- The job is to spread the clamping force of four M4 cap screws over the underside of a drone propeller's hub.
- The hub is carbon and epoxy, 12 mm thick. Its lower face is flat over a width of about 50 mm and has a 10 mm bore in the middle.
- The screws stand on a 32 mm circle round that bore. Their heads are 7 mm across.
- Thrust, up to 174 N, presses the hub upward, away from this part. Separate dowels take the torque.
- It turns with the propeller at up to 4,100 rpm, so it must not upset the balance.
- Rain, dust and grass reach it. Nothing limits the room below.

Four bare screw heads would press on about 90 mm² of laminate and could crush it. A plain disc under them is enough, since neither thrust nor torque passes through it.

It is 60 mm across, so it covers the full width of the hub's flat face. At 3 mm, it is stiff enough to carry the force outward from the heads, and weighs about 22 g. Round and evenly drilled, it is balanced in itself, but nothing centres it: the motor's shaft ends 3 mm above it, and the screw holes let it sit 0.25 mm to one side. That is about 5.4 g mm, where G2.5 allows the whole rotor, of about 0.78 kg, only 4.5 g mm at 4,100 rpm. So the rotor is balanced with the plate screwed on, by set screws in the motor's bell, and again each time the plate has been loosened.

The disc, its 10 mm centre hole and the four 4.5 mm screw holes are all cut from 6061 sheet by laser in one pass. Turning would add a set-up and gain nothing, because no edge here has a close fit. Tumbling breaks the edges, and anodising protects it from the weather.

The part in FreeCAD (millimetres):

```python
"""Propeller plate."""

import math

import FreeCAD as App
import Part
from FreeCAD import Vector

CLEAR = {3: 3.4, 4: 4.5, 5: 5.5}  # clearance holes by thread
PROP_BORE, PROP_PCD, PROP_PLATE_D, PROP_PLATE_T = 10, 32, 60, 3


def square(pitch):
    return [(x * pitch / 2, y * pitch / 2) for x, y in ((1, 1), (-1, 1), (-1, -1), (1, -1))]


PROP_BOLTS = square(PROP_PCD / math.sqrt(2))

plate = Part.makeCylinder(PROP_PLATE_D / 2, PROP_PLATE_T)
holes = [Part.makeCylinder(PROP_BORE / 2, PROP_PLATE_T + 2, Vector(0, 0, -1))]
for x, y in PROP_BOLTS:
    holes.append(Part.makeCylinder(CLEAR[4] / 2, PROP_PLATE_T + 2, Vector(x, y, -1)))
plate = plate.cut(holes)

result = plate
Part.show(result)
```
